A boat ladder's rail, an upright 22 mm tube, has to be kept 118 mm from the hull, measured from the rail's axis. Design the strut between them. At the rail it sits between two strap ears 22 mm apart, held by a 5 mm cross bolt 24 mm behind the axis, and a screw pushes the rail back against its end. At the hull, a rubber cup with a 21.4 mm bore is stretched over it; the cup's floor takes 4 mm and the flange of a push-in plug another 2 mm. The strut carries 750 N end to end when someone leans back on the ladder. It mustn't turn on the rail, and it lives in sea water. Yearly need: 40,000.

A 22 mm tube fits the ears and stretches the cup by 0.6 mm. In 316 with a 1.5 mm wall it has 81 mm² of section left at the cross hole, so 750 N is only about 9 MPa; stiffness and strength are no concern.

The rail end is coped to the rail's own 11 mm radius. The thrust then goes straight into the rail and not through the cross bolt, and friction in the saddle keeps the arm from turning once it is clamped. The cope's ears are cut off 5.5 mm behind the rail's axis, which leaves blunt ends where a full cope would run out to thin edges.

The other end stops at 112 mm, leaving 6 mm for the plug's flange and the rubber. Sawing, a hole saw and one 5.3 mm cross hole make the part from stock tube.

The part in FreeCAD (millimetres):

```python
"""Standoff arm."""

import FreeCAD as App
import Part
from FreeCAD import Vector

TUBE = 22
WALL = 1.5
R = TUBE / 2
HULL_Y = 118  # the hull, measured from the rail's axis
COPE_EAR = 5.5  # the arm is coped to the rail, and ends this far short of its axis
ARM_BOLT_Y = 24
ARM_HOLE = 5.3
TIP_FLOOR = 4
PLUG_RIM = 2
ARM_END = HULL_Y - TIP_FLOOR - PLUG_RIM


def cross_hole(y, z, d):
    """A drill's path right through along x, square to both the arm and the rail."""
    return Part.makeCylinder(d / 2, 2 * TUBE, Vector(-TUBE, y, z), Vector(1, 0, 0))


rail = Part.makeCylinder(R, 2 * TUBE, Vector(0, 0, -TUBE))

start = Vector(0, COPE_EAR, 0)
along = Vector(0, 1, 0)
length = ARM_END - COPE_EAR
arm = Part.makeCylinder(R, length, start, along)
arm = arm.cut(Part.makeCylinder(R - WALL, length, start, along))
arm = arm.cut(rail)
arm = arm.cut(cross_hole(ARM_BOLT_Y, 0, ARM_HOLE))

result = arm.removeSplitter()
Part.show(result)
```
